A spin dryer for wafers stands on four rubber mounts under a machine's deck. This part carries it. Datum: the point below the middle of the wafers; x runs along the rotor's axis, y across.

- Mounts: M8 studs at x = -270 and 140, y = ±170, set in a welded frame and held by nuts with flanges of 17.9.
- Standing on it, all of 316L: the bowl's end walls, 386 wide, with outer faces at x = -180 and 180; a motor plate 142 wide at x = -300 to -290.
- A belt guard stands on it, back to x = -343.
- A gas heater with feet 10 thick is held by two M6 x 25 screws at x = -130 and 110, y = 95. Nothing may stand out below.
- A drain pipe of 50 passes down at x = 60, y = 0, and moves with the dryer.
- The dryer, an estimated 130 kg, is slung in from this part, past a bowl 386 wide.
- Pure water and warm nitrogen; the rotor turns at 1,000 rpm.
- 12 a year.

Everything on the dryer has to keep its place relative to the spindle while the whole shakes on rubber, so one plate carries bowl, motor and heater. It is 316L like the walls welded to it, laser-cut, tapped, and electropolished together with the bowl.

The outline is 545 x 420. It reaches 7 behind the belt guard and 15 to 17 beyond the bowl's walls, which leaves a ledge for the welds.

At 15 thick, the heater's screws use the full depth and end flush with the underside. Bending is small: even with all 1.3 kN in the middle of the 410 between mounts, and the drain hole taken off the width, it stays below 10 MPa.

The mount holes are 11 for M8 studs. That gives 1.5 each way to drop the dryer over four studs in a welded frame, and the nuts' flanges still cover the holes.

Four M8 threads for eye bolts lie at y = ±198, outside the bowl's ±193. The slings must go up to a spreader 450 long above the bowl: drawn together to one hook, they would press on its sides. The spreader hangs from the hook on two legs of 600, which puts the hook √(600² - 225²) = 556 above it. That must be more than the height of the dryer's centre of gravity above the eye bolts, or the dryer tips against its slings; it is, as even the rotor's axis lies only 530 above the plate, and the centre of gravity lies below that axis. The drain hole is 60, 5 clear of the pipe all round.

CAD program (OpenSCAD, mm):

```openscad
// Dryer base. Origin: the middle of the wafers, 530 above the plate's top face.

$fn = 96;
eps = 0.1;

SLING_M = 8;

SKIRT = 60;
BEAM = 100;
BASE_Z = [SKIRT, SKIRT + BEAM];
DRAIN_D = 50;
DIP_Z = 735;
DRYER_X = [-180, 180];
MOUNT_H = 30;
DRYER_BASE_T = 15;
DRYER_BASE_Z = [BASE_Z[1] + MOUNT_H - DIP_Z, BASE_Z[1] + MOUNT_H + DRYER_BASE_T - DIP_Z];
DRYER_MOUNTS = [for (x = [-270, 140], y = [-170, 170]) [x, y]];
DRYER_DRAIN_X = 60;
BELT_GUARD_X = [-342, -275];

HEATER_AT = [-10, 95];
HEATER_HOLES = [[-120, 0], [120, 0]];
HEATER_SCREW_D = 6;

BASE_X = [BELT_GUARD_X[0] - 8, DRYER_X[1] + 15];
BASE_W = 420;
CORNER_R = 10;

module rounded(x, y, radius) {
    translate([x[0] + radius, y[0] + radius])
        offset(r = radius)
            square([x[1] - x[0] - 2 * radius, y[1] - y[0] - 2 * radius]);
}

// Holes through the whole plate
module bore(d, places) {
    for (p = places)
        translate([p[0], p[1], -eps])
            cylinder(d = d, h = DRYER_BASE_T + 2 * eps);
}

translate([0, 0, DRYER_BASE_Z[0]])
    difference() {
        linear_extrude(DRYER_BASE_T)
            rounded(BASE_X, [-BASE_W / 2, BASE_W / 2], CORNER_R);

        bore(11, DRYER_MOUNTS);
        bore(SLING_M, [for (x = [-225, 90], y = [-198, 198]) [x, y]]);  // for eye bolts
        bore(HEATER_SCREW_D, [for (p = HEATER_HOLES) p + HEATER_AT]);  // threads at the major diameter
        bore(DRAIN_D + 10, [[DRYER_DRAIN_X, 0]]);
    }
```
